- The large emergency stop on top of a garden robot; a hand on it must tilt it 5°.
- Datum: its hinge axis, across the machine; y forward, z up.
- Panel opening: 73.2 mm wide, y −6.5 to 59.2. Slots 4.4 wide in its sides, at y 0 and 47, x 34.8 to 40.8; their roofs stand at z 2.1 and 2.5.
- Fixed posts, x ±32 to ±39, 3.8 long: tops at z −2.1 for y 0, and −4.3 for y 47.
- Return spring: 9 mm outside, 7.4 inside, upper end at z 12, y 31; 6.5 N at rest.
- Magnet: 10 × 5 mm, axis along y, centred at y 53.5, z 0.
- A slap of 200 N; sun and rain.
- 20,000 a year.

It sits in full sun and must stay red, so the material is ASA. One moulding forms cap, hinge and stops, parted at the rim through the middle of the pins.

The cap is 72 × 64.5 mm, which leaves about 0.6 mm to the panel at the sides. Walls are 2.2 mm and the crown is chamfered by 1.8.

Two 4 mm pins make the hinge. Two tabs at y = 47 hold the button down at rest under the panel. Pressed 5°, they and the side walls land on the front posts. A slap at the front edge puts about 125 N on each. The posts' tops are level and the rim comes down at 5°, so it meets their front edges first. At ASA's yield of some 45 N/mm², 125 N need 2.8 mm²: a strip 0.5 mm long across the 5.2 mm of wall and tab over the post, which beds in by about 0.05 mm and then holds. So neither spring nor magnet takes the blow.

A hand over the spring needs 6.5 N to start the motion, and one at the front edge under 4 N. A ribbed peg centres the spring. The magnet's pocket sits far from the hinge, where 5° moves it by 4.7 mm.

The part in CadQuery (millimetres):

```python
"""Stop button, drawn in the machine's place: the hinge axis lies at y = 25, z = 184, and y runs backward.
The brief's y is 25 - y here, and its z is z - 184."""

import math
import cadquery as cq

SEAT_Z = 166
STOP = [(36, 31, 0), (36, -33.5, 8.5)]
STOP_TOP, STOP_CREASE_R = [(-45, 209.6), (8, 206.6), (36, 190.5)], 20  # y, z
STOP_BAND = [(-26, 184), (-26, 202.5), (-2, 201.5), (3, 196), (3, 184)]  # y, z of the upright band on each side
DRAFT = 0.6  # the least, on cores and pins
STOP_Y = 25
STOP_Z = 184
STOP_TAB_Y = -22
STOP_SLOT_X = 37.8
STOP_SPRING_Y = -6
STOP_MAGNET = (-28.5, 183.9)
STOP_SPRING = dict(wire=0.8, outer=9, active_coils=10, free_length=40, fitted_length=30)


def tan(degrees):
    return math.tan(math.radians(degrees))


def drafted(w, h, z0, z1, draft=1.0, inset=0.0, r=0.0, at=(0, 0), corners=None):
    """An oblong that narrows from z0 to z1 by the draft."""
    sections = []
    for z, i in ((z0, inset), (z1, inset + abs(z1 - z0) * tan(draft))):
        section = cq.Sketch().rect(w - 2 * i, h - 2 * i)
        if r:
            section = section.vertices(corners).fillet(r - i)
        sections.append(section.moved(cq.Location(cq.Vector(at[0], at[1], z))))
    return cq.Workplane("XY").placeSketch(*sections).loft(ruled=True)


def stop_block(z0, draft, inset):
    """The button's outline, rounded at the front, carried up from z0."""
    (x, back, _), (_, front, r) = STOP
    return drafted(2 * x, back - front, z0, 215, draft, inset, r, (0, (front + back) / 2), "<Y")


def below(t):
    """All that lies t or more under the top's side profile."""
    floor = 20
    profile = cq.Workplane("YZ").polyline([*STOP_TOP, (STOP_TOP[-1][0], floor), (STOP_TOP[0][0], floor)]).close()
    if t:
        profile = profile.offset2D(-t)
    return (
        profile.extrude(50, both=True)
        .edges(cq.selectors.NearestToPointSelector((0, *STOP_TOP[1])))
        .fillet(STOP_CREASE_R - t)
    )


def button_body(t):
    return stop_block(STOP_Z - 2 * t, 4, t - 2 * t * tan(4)).intersect(below(t))


def rod(d, z0, z1, x=0.0, y=0.0, draft=0.0):
    """A round of diameter d at z0 that narrows toward z1 by the draft."""
    h = z1 - z0
    return cq.Workplane(obj=cq.Solid.makeCone(d / 2, d / 2 - h * tan(draft), h, cq.Vector(x, y, z0), cq.Vector(0, 0, 1)))


button = (
    button_body(0)
    .edges()
    .filter(lambda e: e.BoundingBox().zmin > STOP_Z + 1)
    .filter(lambda e: abs(e.Center().x) > 1 or abs(e.Center().y - STOP_TOP[1][0]) > 10)
    .chamfer(1.8)
)

inside, outside = STOP[0][0] - 2, STOP_SLOT_X + 1.6
band = (
    cq.Workplane("YZ", origin=(inside, 0, 0))
    .polyline(STOP_BAND)
    .close()
    .extrude(2.2)
    .edges("|X")
    .filter(lambda e: e.Center().z > 200)
    .fillet(2)
    .intersect(stop_block(STOP_Z, DRAFT, -0.15))
)
button = button.union(band).union(band.mirror("YZ"))

y, z = STOP_MAGNET
foot = z - 5.4  # the magnet stands on edge, with a pole facing forward
holder = drafted(13.6, 8.4, foot, 212, -DRAFT, r=1, at=(0, y)).cut(drafted(7, 5, foot, 212, DRAFT, at=(0, y)))

# the spring's peg and its ribs
coil_top = SEAT_Z + STOP_SPRING["fitted_length"]
peg = rod(6.4, coil_top - 5, 212, 0, STOP_SPRING_Y, -DRAFT).cut(rod(3.1, coil_top - 5, 212, 0, STOP_SPRING_Y, DRAFT))
rib = drafted(3.5, 1.6, 212, coil_top, 0.5, at=(3.75, 0))

core = button_body(2.2).cut(holder).cut(peg)
for k in range(4):
    core = core.cut(rib.rotate((0, 0, 0), (0, 0, 1), k * 90).translate((0, STOP_SPRING_Y, 0)))
button = button.cut(core)

button = button.union(drafted(13.6, 8.4, foot, STOP_Z + 1, -DRAFT, r=1, at=(0, y)))
seat = (
    cq.Workplane("XZ", origin=(0, y + 4, 0))
    .polyline([(5.2, foot), (5.05, z + 5.05), (-5.05, z + 5.05), (-5.2, foot)])
    .close()
    .extrude(8)
    .edges("|Y and >Z")
    .fillet(5)
    .intersect(drafted(12, 5.3, foot, z + 6, DRAFT, at=(0, y)))
)
button = button.cut(seat)

(y0, z0), (y1, z1) = STOP_TOP[:2]
field = (
    drafted(60, 29, -0.6, 1, -30, r=4, at=(0, -18.5))
    .rotate((0, 0, 0), (1, 0, 0), math.degrees(math.atan2(z1 - z0, y1 - y0)))
    .translate((0, y1, z1))
)
button = button.cut(field)  # the field of the lettering

pin = cq.Workplane("YZ", origin=(inside, STOP_Y, STOP_Z)).circle(2).extrude(outside - inside)
tab = cq.Workplane("XY", origin=(inside, STOP_TAB_Y - 2, STOP_Z)).box(outside - inside, 4, 2.5, centered=False)
for lug in (pin, tab):
    button = button.union(lug).union(lug.mirror("YZ"))

result = button
```
